In the side of a robot's cast base is an opening, 86 mm square with 8 mm corners. Behind it lives a small circuit board with two AA cells that keep the position encoders alive. Every few years a technician changes the cells.

We need a cover that closes the opening to IP40 and brings the board out with it. From the opening's centre, the base has four M4 threads, 7 mm deep, at ±50 mm each way. Cast pads on both sides leave 127 mm of width. The board is 76 mm square with M3 holes at ±34 mm each way, and its solder side needs about 10 mm of air.

The only load is the board's own weight, well under 200 g, with some shaking as the robot works. 200 covers a year.

The cover is a flat lid that also serves as the board's carrier, so one set of screws frees both. It is laser-cut from 2.28 mm S235 sheet and needs no bends.

At 114 mm square it laps the opening by 14 mm on every side, a closed rim for IP40, and stays 6.5 mm clear of the cast pads. The four 4.5 mm screw holes at ±50 mm lie 7 mm from the edge, and the 7 mm corner radii run round them.

Four 4.2 mm holes at ±34 mm take self-clinching M3 standoffs, 12 mm long, pressed in from the outside until their heads lie flush, so that they stand out on the inner side. Their length includes the sheet: they give the board 12 - 2.28 = 9.7 mm of air, and leave no loose nuts to drop into the base. The 76 mm board passes the 86 mm opening with 5 mm all round.

CAD program (FreeCAD, mm):

```python
"""Battery hatch."""

import FreeCAD as App
import Part
from FreeCAD import Vector

CLEAR = {3: 3.4, 4: 4.5, 5: 5.5, 6: 6.6, 8: 9, 10: 11, 12: 13.5, 16: 17.5, 20: 22}


def grid(xs, ys):
    return [(x, y) for x in xs for y in ys]


def both(v, about=0):
    return (about - v, about + v)


STANDOFF = 4.2
HATCH = 114
HATCH_THICK = 2.28
HATCH_SCREWS = grid(both(50), both(50))
BATTERY_SCREWS = grid(both(34), both(34))


def plain_plate(size, thick, corner, holes):
    """A flat plate with round holes, given as (diameter, points)."""
    length, width = size
    plate = Part.makeBox(length, width, thick, Vector(-length / 2, -width / 2, 0))
    upright = [e for e in plate.Edges if e.BoundBox.ZLength > thick / 2]
    plate = plate.makeFillet(corner, upright)
    drills = [Part.makeCylinder(d / 2, thick + 2, Vector(x, y, -1)) for d, points in holes for x, y in points]
    return plate.cut(drills)


hatch = plain_plate((HATCH, HATCH), HATCH_THICK, 7, [(CLEAR[4], HATCH_SCREWS), (STANDOFF, BATTERY_SCREWS)])

result = hatch
Part.show(result)
```
